A 0.5 kW servo motor in a robot's elbow drives its first gear through this pinion.

All distances are from the motor's mounting face.
- The motor's shaft is 14 mm thick and ends at 25 mm. It has an 8 mm bore, 21 mm deep, and a 3 mm cross hole at 12 mm.
- The driven wheel has 103 teeth, module 0.8, 20°, shift −0.3. Its axis is 47.6 mm away and its teeth lie from 26 to 34 mm.
- Another wheel turns across the pinion's end. Its near face is at 36 mm.
- The motor's brake can put 2 N·m on the shaft, more than the drive does in service.
- Speed is up to 4,500 rpm, in oil, with 0.10 mm of play.
- 400 a year; the pinion must not work loose.

The centre distance leaves 16 teeth for the pinion. Their root circle is 11.3 mm, smaller than the 14 mm shaft, so the pinion can't be bored to slide over it. It plugs into the shaft instead.

The shank is 7.98 mm thick and 20 mm long, and ends 1 mm short of the bore's floor. It is bonded in, and a 3 mm spring pin through its cross hole, 7 mm from the end, secures it. At 2 N·m each side of the pin carries 250 N.

The teeth start right at the shaft's end and are 10 mm wide, so they overlap the wheel by 1 mm on both sides and end 1 mm short of the next one. With so short an overhang I add no bearing at the tip. A shift of +0.3 keeps the 16 teeth from being undercut and thickens their roots.

Case-hardening steel is turned, cross-drilled, hobbed and hardened; then the shank is ground.

The model, in CadQuery:

```python
"""Short pinion. z = 0 is the shank's end, 5 mm out from the motor's mounting face; z points away from the motor."""

import math
import cadquery as cq

TIGHT = 0.02
PRESSURE_ANGLE = 20
BACKLASH = 0.1  # of a spur mesh
MODULE, TEETH, SHIFT, START, WIDTH = 0.8, 16, 0.3, 20, 10
TIP = MODULE * (TEETH + 2 + 2 * SHIFT)
SHANK = 8 - TIGHT
CHAMFER = 0.3
MOTOR_REACH = 25
CROSS_PIN_Z = 12
PIN_D, PIN_DEPTH = 3, 8


def polar(r, angle):
    return r * math.cos(math.radians(angle)), r * math.sin(math.radians(angle))


def flank(module, teeth, shift, backlash, root=1.25):
    """(radius, angle from the tooth's middle) along an involute flank, from the root to past the tip."""
    alpha, r = math.radians(PRESSURE_ANGLE), module * teeth / 2
    base, low, high = r * math.cos(alpha), r + module * (shift - root), r + module * (shift + 1.05)
    half = (module * (math.pi / 2 + 2 * shift * math.tan(alpha)) - backlash / 2) / (2 * r) + math.tan(alpha) - alpha
    radii = [low] + [base + (high - base) * f for f in (0, 0.15, 0.4, 0.7, 1)]
    points = []
    for q in radii:
        a = math.acos(min(base / q, 1))
        points.append((q, math.degrees(half - math.tan(a) + a)))
    return points


def tooth_gap(side):
    """The gap between two teeth, from the points of one flank; it lies about the x axis."""
    other = [(u, -v) for u, v in reversed(side)]
    u1, v1 = side[-1]
    return (
        cq.Workplane("XY", origin=(0, 0, START))
        .moveTo(*side[0])
        .lineTo(*side[1])
        .spline(side[2:], includeCurrent=True)
        .lineTo(u1 + v1 / 2, 0)
        .lineTo(*other[0])
        .spline(other[1:-1], includeCurrent=True)
        .lineTo(*other[-1])
        .close()
        .extrude(WIDTH)
    )


def spur_teeth(body):
    """Cuts the teeth; one stands on +x."""
    gap = tooth_gap([polar(r, 180 / TEETH - a) for r, a in flank(MODULE, TEETH, SHIFT, BACKLASH)])
    for k in range(TEETH):
        body = body.cut(gap.rotate((0, 0, 0), (0, 0, 1), (k + 0.5) * 360 / TEETH))
    return body


def make_short_pinion():
    shank = cq.Workplane("XY").circle(SHANK / 2).extrude(START).faces("<Z").chamfer(CHAMFER)
    head = (
        cq.Workplane("XY", origin=(0, 0, START))
        .circle(TIP / 2)
        .extrude(WIDTH)
        .edges("%CIRCLE")
        .chamfer(CHAMFER)
    )
    pin_hole = (
        cq.Workplane("YZ", origin=(-PIN_DEPTH / 2, 0, CROSS_PIN_Z + START - MOTOR_REACH))
        .circle(PIN_D / 2)
        .extrude(PIN_DEPTH)
    )
    return spur_teeth(shank.union(head)).cut(pin_hole)


result = make_short_pinion()
```
